Design the pinion for a small servo motor: 13,700 rpm running, 8.6 mN·m at stall, greased.

Measure from the free end of the motor shaft, down toward the motor, in mm.
- Shaft: Ø1.5, with eight knurl ridges on Ø1.59 from 0.3 to 2.5.
- Wheel to drive: brass, module 0.3, 49 teeth, 20°, profile shift −0.45, axis 8.7 away, from 0.35 to 1.15.
- Motor nose: 3.1 down.
- A fixed bridge: 0.4 beyond the shaft end.
- The motor is fitted with the pinion already on, through a hole of Ø4.55.

The number needed is 30,000 a year.

The 8.7 distance leaves nine teeth in module 0.3. A shift of +0.45 fattens their roots, nearly rids them of undercut and cancels the wheel's shift. The tip diameter is 3.53, which passes the Ø4.55 hole.

The bore leaves 0.36 of wall under the roots. The load is light, 8.6 / 1.35 = 6.4 N at the teeth, so brass is strong enough. It also lets the hard knurl bite into a plain Ø1.5 bore, without key or glue.

The wheel needs only 0.8 of face, but I make the pinion 2.5 long so that it covers the whole knurl. It ends flush with the shaft and stays 0.6 above the motor's nose. A lead-in at the bore starts it straight.

It is turned and drilled from rod, then hobbed.

CAD program (CadQuery, mm):

```python
"""Motor pinion. z = 0 is its end toward the motor, 2.5 down from the shaft's free end; Z runs up to that free end."""

from math import acos, cos, pi, radians, sin, tan
import cadquery as cq

EDGE = 0.1
MOTOR_PINION = (0.3, 9, 0.45, 20, 0.02)  # module, count, shift, angle, topping: turned off the tips
BACKLASH = 0.015
MOTOR_PINION_FACE = 2.5
MOTOR_SHAFT_D = 1.5


def root_radius(module, count, shift):
    return module * (count / 2 - 1.25 + shift)


def tip_radius(module, count, shift, topping):
    return module * (count / 2 + 1 + shift) - topping


def polar(radius, angle):
    return radius * cos(angle), radius * sin(angle)


def toothed(teeth, z):
    """Involute outline with rounded roots at height z, one tooth on +X."""
    module, count, shift, angle, topping = teeth
    pressure = radians(angle)
    pitch = module * count / 2
    base = pitch * cos(pressure)
    tip, root = tip_radius(module, count, shift, topping), root_radius(module, count, shift)
    foot = root + module / 4
    start = max(base, foot)
    half = (pi / 2 + 2 * shift * tan(pressure)) / count - BACKLASH / (2 * pitch) + tan(pressure) - pressure
    radii = [start + (tip - start) * (step / 4) ** 1.5 for step in range(5)]
    flank = [(r, half - tan(acos(base / r)) + acos(base / r)) for r in radii]
    step, heel = 2 * pi / count, flank[0][1]

    outline = cq.Workplane("XY", origin=(0, 0, z)).moveTo(*polar(foot, -heel))
    for tooth in range(count):
        turn = tooth * step
        rising = [polar(r, turn - a) for r, a in flank]
        falling = [polar(r, turn + a) for r, a in reversed(flank)]
        if start > foot:
            outline = outline.lineTo(*rising[0])
        outline = (
            outline.spline(rising[1:], includeCurrent=True)
            .threePointArc(polar(tip, turn), falling[0])
            .spline(falling[1:], includeCurrent=True)
        )
        if start > foot:
            outline = outline.lineTo(*polar(foot, turn + heel))
        outline = outline.threePointArc(polar(root, turn + step / 2), polar(foot, turn + step - heel))
    return outline.close()


result = (
    toothed(MOTOR_PINION, 0)
    .extrude(MOTOR_PINION_FACE)
    .faces("<Z")
    .workplane(origin=(0, 0, 0))
    .cskHole(MOTOR_SHAFT_D, MOTOR_SHAFT_D + 2 * EDGE, 90)
)
```
